This is the moving bar of a hand-raised lift column; a robot has two and we build one robot a year. It carries 32.5 N of torso at its front and travels 305 mm. Take heights from its lower end.

- Two guides, 46 mm long, are fixed flush with its lower end, one on each side face, by 1/4-20 screws at 10.3 and 35.7 mm.
- Two guides on the fixed post run along the same side faces. Their tongues are 6.2 mm wide and 4.4 mm deep, and sweep from 71.8 to 422.8 mm.
- On the rear face sits a 3.2 mm thick stop bracket, which lands on the post's top at 422.8 mm. Its 1/4-20 screw is at 435.5 mm, 15.9 mm long under the head, in a nut 19 mm long. The bracket must never creep along the bar, even when the slide is dropped onto its stop.

The torso will bolt to the front face with 1/4-20 screws, at heights not yet known.

Guides on two faces, a stop on the third and a torso at unknown heights on the fourth call for a slot in every face. One-inch T-slot profile in 6063-T6 has that, with 6.5 mm openings for the 6.2 mm tongues. It is bought anodised and sawn to length.

The length is 445 mm: the stop's 19 mm nut, centred at 435.5 mm, then ends flush with the bar's top.

A T-nut holds only by friction, and a dropped slide could shift it. So the bracket's screw also works as a dowel. A 6.4 mm hole, drilled in a jig through the floor of the rear slot at 435.5 mm, takes the tip of the 6.35 mm screw. Under the 3.2 mm bracket 12.7 mm of screw enters the bar; the hole is 13.3 mm deep from the face, so the screw clamps before it bottoms.

The model, in CadQuery:

```python
"""Slide rail. The stop bracket's screw reaches into the cross hole, so the bracket can't slip along the slot."""

import math
import cadquery as cq

RAIL = 25.4
RAIL_CORNER = 2
SLOT = 6.5
SLOT_LIP = 2.2
SLOT_CHAMBER = 14.8
SLOT_DEPTH = 8.2
SLOT_ROUND = 0.5
RAIL_WEB = 2.2
RAIL_CORE = 5.2
RAIL_LINES, RAIL_LINE_R, RAIL_LINE_DEPTH = (5.2, 9.5), 2, 0.1  # fine grooves along each face, from its middle
HALF = RAIL / 2
BOLT_DOWEL = 15.9
WHEEL_D = 152.4
AXLE_Z = WHEEL_D / 2
FRAME_OVER_AXLE = 7
FRAME_Z = AXLE_Z + FRAME_OVER_AXLE
FRAME_TOP = FRAME_Z + HALF
BRACKET_T = 3.2
POST_L = 587.5
SLIDE_L = 445
POST_TOP = FRAME_TOP + POST_L
SLIDE_TOP = POST_TOP + RAIL - BRACKET_T
SLIDE_BOTTOM = SLIDE_TOP - SLIDE_L
DOWEL_Z = POST_TOP + HALF - SLIDE_BOTTOM
DOWEL_HOLE, DOWEL_DEPTH = 6.4, BOLT_DOWEL - BRACKET_T + 0.6  # in the slot's floor, for the tip of the stop bracket's screw
SIDES = (-1, 1)  # right, left


def is_corner(edge):
    center = edge.Center()
    return min(abs(center.x), abs(center.y)) > HALF - 1


def rail(length):
    floor, lip = HALF - SLOT_DEPTH, HALF - SLOT_LIP
    web = RAIL_WEB / math.sqrt(2)
    flank = [(floor, floor - web), (SLOT_CHAMBER / 2 + web, SLOT_CHAMBER / 2), (lip, SLOT_CHAMBER / 2), (lip, SLOT / 2), (RAIL, SLOT / 2)]
    slot = cq.Workplane("XY").polyline([(x, -y) for x, y in flank] + flank[::-1]).close().extrude(length)
    lines = (
        cq.Workplane("XY")
        .pushPoints([(HALF + RAIL_LINE_R - RAIL_LINE_DEPTH, s * y) for s in SIDES for y in RAIL_LINES])
        .circle(RAIL_LINE_R)
        .extrude(length)
    )
    bar = cq.Workplane("XY").rect(RAIL, RAIL).extrude(length)
    for angle in (0, 90, 180, 270):
        bar = bar.cut(slot.rotate((0, 0, 0), (0, 0, 1), angle))
    bar = bar.edges("|Z").filter(lambda e: not is_corner(e)).fillet(SLOT_ROUND)
    bar = bar.edges("|Z").filter(is_corner).fillet(RAIL_CORNER)
    bar = bar.cut(cq.Workplane("XY").circle(RAIL_CORE / 2).extrude(length))
    for angle in (0, 90, 180, 270):
        bar = bar.cut(lines.rotate((0, 0, 0), (0, 0, 1), angle))
    return bar


dowel_hole = (
    cq.Workplane("XZ", origin=(-HALF, 0, DOWEL_Z))
    .polyline([
        (0, 0),
        (0, DOWEL_HOLE / 2),
        (DOWEL_DEPTH, DOWEL_HOLE / 2),
        (DOWEL_DEPTH + DOWEL_HOLE / 2 / math.tan(math.radians(59)), 0),
    ])
    .close()
    .revolve(360, (0, 0, 0), (1, 0, 0))
)
slide = rail(SLIDE_L).cut(dowel_hole)

result = slide
```
